Roof panel of a lit drinks cabinet, fitted between two sides 764 mm apart. Positions: across from the middle, and forward from the rear edge.

- Finished depth 478, including a 1 mm front strip.
- Sides have 8 mm dowel holes, 12 deep, 9 mm below the panel's top face, at 58, 154, 250, 346 and 442. Dowels are 30 long.
- A 9 mm back lies at 15 to 24 and reaches 11.5 mm above the ceiling. Its 3 x 25 screws are at 0 and ±280, 6 mm above the ceiling.
- Light bar 600 x 17 x 8, its four corners rounded to 4 mm seen from below, centred at 380, flush with the ceiling. A 7 mm plug sticks out 16 mm at one end.
- Door switches at ±330, centred at 460; two 3.5 x 16 screws each, 26 apart across.
- Wires run from the switches and bar to holes in the back at ±330, 4 mm above the ceiling. They must stay replaceable.
- Wall angles, 2 mm thick, on top: 3.5 x 16 screws at ±220, at 50 and 75, with 50 N shear each.
- 150 a year.

The panel has to take wiring from below and screws from above, so I use 18 mm veneered plywood, 764 x 477 mm. All recesses for the lighting are 8 mm deep, which sets the bar flush, leaves 10 mm of board and needs one router depth.

The bar's slot is 600.5 x 17.5 mm, a quarter of a millimetre clear all round. An 8 mm channel carries on from its end for the plug and meets one of two 8 mm grooves at ±330. These start above the switches and run out at the rear, in line with the holes in the back. Six 2.1 mm pilots beside the grooves take screwed covers, so the wires can be reached again.

The rear rebate is 24 x 12 mm. Dowel holes in the ends are 20 mm deep. Pilots for switches and wall angles are 2.5 x 14.5 mm, which stops them 3.5 mm short of the far face.

CAD program (FreeCAD, mm):

```python
"""Top, drawn upside down: the ceiling face lies on z = 0, the rear edge on y = -250, and +y points forward."""

import FreeCAD as App
import Part
from FreeCAD import Vector

WIDTH = 800
DEPTH = 500
FRONT, REAR = -DEPTH / 2, DEPTH / 2
DOOR_T = 18
LEATHER = 1  # on the doors' faces
LIPPING = 1
BUFFER_H = 3
DOOR_EDGE = DOOR_T + LEATHER
DOOR_BACK = FRONT + DOOR_EDGE
BOARD = 18  # the board with its veneers
REBATE = 12
REBATE_W = 24
DOWEL_D = 8
DOWEL_PITCH = 96
DOWELS = 5
DOWEL_IN_END = 20
PILOT_D = 2.5
PILOT_DEPTH = 14.5
BACK_PILOT = 2.1
BACK_PILOT_DEPTH = 17
BACK_ROW = [-280, 0, 280]  # the screws along each edge of the back
INNER_W = WIDTH - 2 * BOARD
CASE_FRONT = DOOR_BACK + BUFFER_H
BOARD_D, SHOULDER = REAR - CASE_FRONT - LIPPING, REAR - REBATE_W
DOWEL_Y = [(i - (DOWELS - 1) / 2) * DOWEL_PITCH for i in range(DOWELS)]
GLASS_ROOM, MIRROR_T = 2, 4
TAPE_T = 1.5
MIRROR_BACK = SHOULDER - TAPE_T
GLASS_REAR = MIRROR_BACK - MIRROR_T - GLASS_ROOM
LIGHT_L = 600
LIGHT_W = 17
LIGHT_T = 8
LIGHT_Y = -130
LIGHT_PLAY = 0.5
SLOT_L, SLOT_W = LIGHT_L + LIGHT_PLAY, LIGHT_W + LIGHT_PLAY
WIRE_X = 330
GROOVE_W = 8
COVER_W = 48
COVER_LAP = 8
COVER_ROW = (-165, 0, 165)
COVER_PILOT_DEPTH = 14
SWITCH_L = 36
SWITCH_PITCH = 26
SWITCH_TAGS = 6
SWITCH_Y, COVER_FRONT = CASE_FRONT + SWITCH_L / 2, CASE_FRONT + SWITCH_L
GROOVE_FRONT, COVER_L = COVER_FRONT - 2 * SWITCH_TAGS, GLASS_REAR - COVER_FRONT
COVER_X, COVER_Y = (LIGHT_L + COVER_W) / 2 - COVER_LAP, COVER_FRONT + COVER_L / 2
SWITCH_SCREWS = [(s * WIRE_X + u * SWITCH_PITCH / 2, -SWITCH_Y) for s in (1, -1) for u in (1, -1)]
COVER_SCREWS = [(s * COVER_X, u - COVER_Y) for s in (1, -1) for u in COVER_ROW]
WALL_GAP, STRAP_X = 25, 220
STRAP_HOLES = (75, 100)
STRAP_SCREWS = [(s * STRAP_X, REAR + WALL_GAP - u) for s in (1, -1) for u in STRAP_HOLES]


def deck_edge_holes(hand):
    """Place, direction, diameter and depth of the dowel holes and rebate pilots of the bottom (hand 1) and the top (hand -1)."""
    dowels = [((s * INNER_W / 2, y, -BOARD / 2), (-s, 0, 0), DOWEL_D, DOWEL_IN_END) for s in (1, -1) for y in DOWEL_Y]
    return dowels + [((x, hand * SHOULDER, -REBATE / 2), (0, -hand, 0), BACK_PILOT, BACK_PILOT_DEPTH) for x in BACK_ROW]


def deck(hand):
    """What top and bottom have in common."""
    panel_y = hand * (REAR - BOARD_D / 2) - BOARD_D / 2
    rebate_y = hand * (REAR - REBATE_W / 2) - REBATE_W / 2
    panel = Part.makeBox(INNER_W, BOARD_D, BOARD, Vector(-INNER_W / 2, panel_y, -BOARD))
    panel = panel.cut(Part.makeBox(INNER_W, REBATE_W, REBATE, Vector(-INNER_W / 2, rebate_y, -REBATE)))
    for at, along, d, depth in deck_edge_holes(hand):
        panel = panel.cut(Part.makeCylinder(d / 2, depth, Vector(*at), Vector(*along)))
    return panel


# light slot, the channel for its plug, and two wire grooves
light_slot = Part.makeBox(SLOT_L, SLOT_W, LIGHT_T, Vector(-SLOT_L / 2, -LIGHT_Y - SLOT_W / 2, -LIGHT_T))
upright = [e for e in light_slot.Edges if abs(e.Vertexes[0].Z - e.Vertexes[1].Z) > LIGHT_T / 2]
light_slot = light_slot.makeFillet(GROOVE_W / 2, upright)
channel = Part.makeBox(WIRE_X, GROOVE_W, LIGHT_T, Vector(0, -LIGHT_Y - GROOVE_W / 2, -LIGHT_T))
groove_end = -GROOVE_FRONT - GROOVE_W / 2  # centre of the round end
grooves = []
for x in (WIRE_X, -WIRE_X):
    grooves.append(Part.makeBox(GROOVE_W, groove_end + REAR, LIGHT_T, Vector(x - GROOVE_W / 2, -REAR, -LIGHT_T)))
    grooves.append(Part.makeCylinder(GROOVE_W / 2, LIGHT_T, Vector(x, groove_end, -LIGHT_T)))

switch_pilots = [Part.makeCylinder(PILOT_D / 2, PILOT_DEPTH, Vector(x, y, -PILOT_DEPTH)) for x, y in SWITCH_SCREWS]
cover_pilots = [
    Part.makeCylinder(BACK_PILOT / 2, COVER_PILOT_DEPTH, Vector(x, y, -COVER_PILOT_DEPTH)) for x, y in COVER_SCREWS
]
strap_pilots = [Part.makeCylinder(PILOT_D / 2, PILOT_DEPTH, Vector(x, -y, -BOARD)) for x, y in STRAP_SCREWS]

top = deck(-1)
for tool in [light_slot, channel] + grooves + switch_pilots + cover_pilots + strap_pilots:
    top = top.cut(tool)

result = top.removeSplitter()
Part.show(result)
```
